- The removable rear shell of a console drawer's screen lid.
- Datum: x from the middle, y forward of the hinge axis, z from the lid's front face. Outside height: 15 mm.
- Front shell: 435.6 mm wide over its coated side flanges. Side screws: y 43.5, 127 and 227, z 7.
- Tapped studs, tops at z 14: x ±164, y 24; x ±58.5, y −1.5.
- Handle: meets the lid at y 322. Its finger pocket, up to x ±104, needs a rear wall.
- Latch bolts: leave each side at y 315, 9 mm wide, z 4.1 to 10.6.
- Hinge hoods: fixed, x ±105.5 to ±206, behind y 16.5. The lid reaches back between them to y −7.
- Cable bushes: in the sides of that middle part, on the hinge axis, one screw each at y 11, z 7.5.
- The side screw at y 43.5 takes up to 263 N from the hinge.
- 3,000 a year, opened for service.

This is a shallow tray in 1.0 mm DC01 steel, punched, folded and powder-coated. Its side flanges are 436 mm apart inside before coating, so it slips over the front shell with 0.2 mm a side, or about 0.13 mm once its own coat of some 0.07 mm is on. They run the full 15 mm and hide the joint.

The outline narrows behind y 18 to a tongue 205 mm wide, which passes between the hoods with 3 mm a side. The tongue's own flanges stop 4 mm short of the hinge axis and leave the cable bushes their opening. At the front, a flange 200 mm wide closes the finger pocket, but for 4 mm at each end. The side flanges are notched at the front corners for the bolts.

All screws are countersunk, so nothing stands above the lid. If one flange alone took the hinge's 263 N, the screw's head would bear on its countersink, 0.7 mm deep and 4.3 mm in mean diameter, with 263/(4.3 × 0.7) = 87 MPa. DC01 yields at 140 MPa or more.

CAD program (OpenSCAD, mm):

```openscad
// Lid back. Here y runs rearward, with the hinge axis at y = 329, and the lid's front face lies at z = 28: the brief's y is 329 - y, and its z is z - 28.

$fn = 96;
eps = 0.01;

SHEET = 1;
SUNK_HEAD = 5;
SUNK_HOLE = 3.6;
HEIGHT = 43;
BOX_TOP = HEIGHT - SHEET;
PIVOT_Y = 329;
PIVOT_Z = 35.5;
LID_X = 219;
SEAM = 7;
LID_REAR = 311;
LID_Z = 28;
TONGUE_X = 102.5;
TONGUE_REAR = 336;
LID_IN = LID_Z + SHEET;
SIDE_SCREWS = [102, 202];
SIDE_SCREW_Z = 35;
TONGUE_SCREW = 318;
LEAF_SCREWS = [285.5, 304.5];
BACK_SCREWS = [[164, 305], [58.5, 330.5]];
CRANK = [155, -6];
BOLT_ARM = 20;
BOLT_Y = CRANK[1] + BOLT_ARM;
BOLT_Z = [29.1, 32.1, 38.6];

// Countersunk holes, down from z = 0.
module countersink(places, t = SHEET, head = SUNK_HEAD, hole = SUNK_HOLE) {
    for (place = places)
        translate([place[0], place[1], 0])
            rotate_extrude()
                polygon([
                    [0, -t - eps],
                    [hole / 2, -t - eps],
                    [hole / 2, -(head - hole) / 2],
                    [head / 2 + eps, eps],
                    [0, eps]
                ]);
}

function arc(centre, r, from, to, steps = 24) = [
    for (i = [0 : steps])
        let (a = from + (to - from) * i / steps)
            centre + r * [cos(a), sin(a)]
];

// Bends a flange down from the sheet, with a relief at each end. The corner is where the outsides would meet.
// The flange faces +x, turned about z by the angle out.
module flange(corner, out, length, drop, t = SHEET) {
    difference() {
        children();
        // relief
        translate(corner)
            rotate([90, 0, out])
                translate([-2.5 * t, -t - eps, -1.5 * t])
                    cube([4 * t, t + 2 * eps, length + 3 * t]);
    }
    // bend
    translate(corner)
        rotate([90, 0, out])
            linear_extrude(height = length)
                polygon(concat(
                    [[-2.5 * t - eps, 0]],
                    arc([-2 * t, -2 * t], 2 * t, 90, 0),
                    [[0, -drop], [-t, -drop]],
                    arc([-2 * t, -2 * t], t, 0, 90),
                    [[-2.5 * t - eps, -t]]
                ));
}

side_row = [for (y = concat(SIDE_SCREWS, [LEAF_SCREWS[0]])) [y, SIDE_SCREW_Z]];

module sheet() {
    translate([0, 0, BOX_TOP])
        linear_extrude(height = SHEET)
            polygon([
                [-eps, SEAM],
                [LID_X, SEAM],
                [LID_X, LID_REAR],
                [TONGUE_X, LID_REAR],
                [TONGUE_X, TONGUE_REAR],
                [-eps, TONGUE_REAR]
            ]);
}

// One half, a hair past the middle.
module back() {
    difference() {
        flange([LID_X, LID_REAR, HEIGHT], 0, LID_REAR - SEAM, HEIGHT - LID_Z)
        flange([TONGUE_X, PIVOT_Y - 4, HEIGHT], 0, PIVOT_Y - 4 - (LID_REAR + 1.5), HEIGHT - LID_IN)
        flange([100, SEAM, HEIGHT], -90, 100 + eps, HEIGHT - (LID_IN + 0.3))  // the back of the handle's pocket
            sheet();

        translate([LID_X - SHEET - eps, SEAM - eps, LID_Z - eps])
            cube([SHEET + 2 * eps, BOLT_Y + 4.8 - SEAM + eps, BOLT_Z[2] + 0.3 - LID_Z + eps]);

        translate([0, 0, HEIGHT]) countersink(BACK_SCREWS);
        translate([LID_X, 0, 0]) rotate([90, 0, 90]) countersink(side_row);
        translate([TONGUE_X, 0, 0]) rotate([90, 0, 90]) countersink([[TONGUE_SCREW, PIVOT_Z]]);
    }
}

union() {
    back();
    mirror([1, 0, 0]) back();
}
```
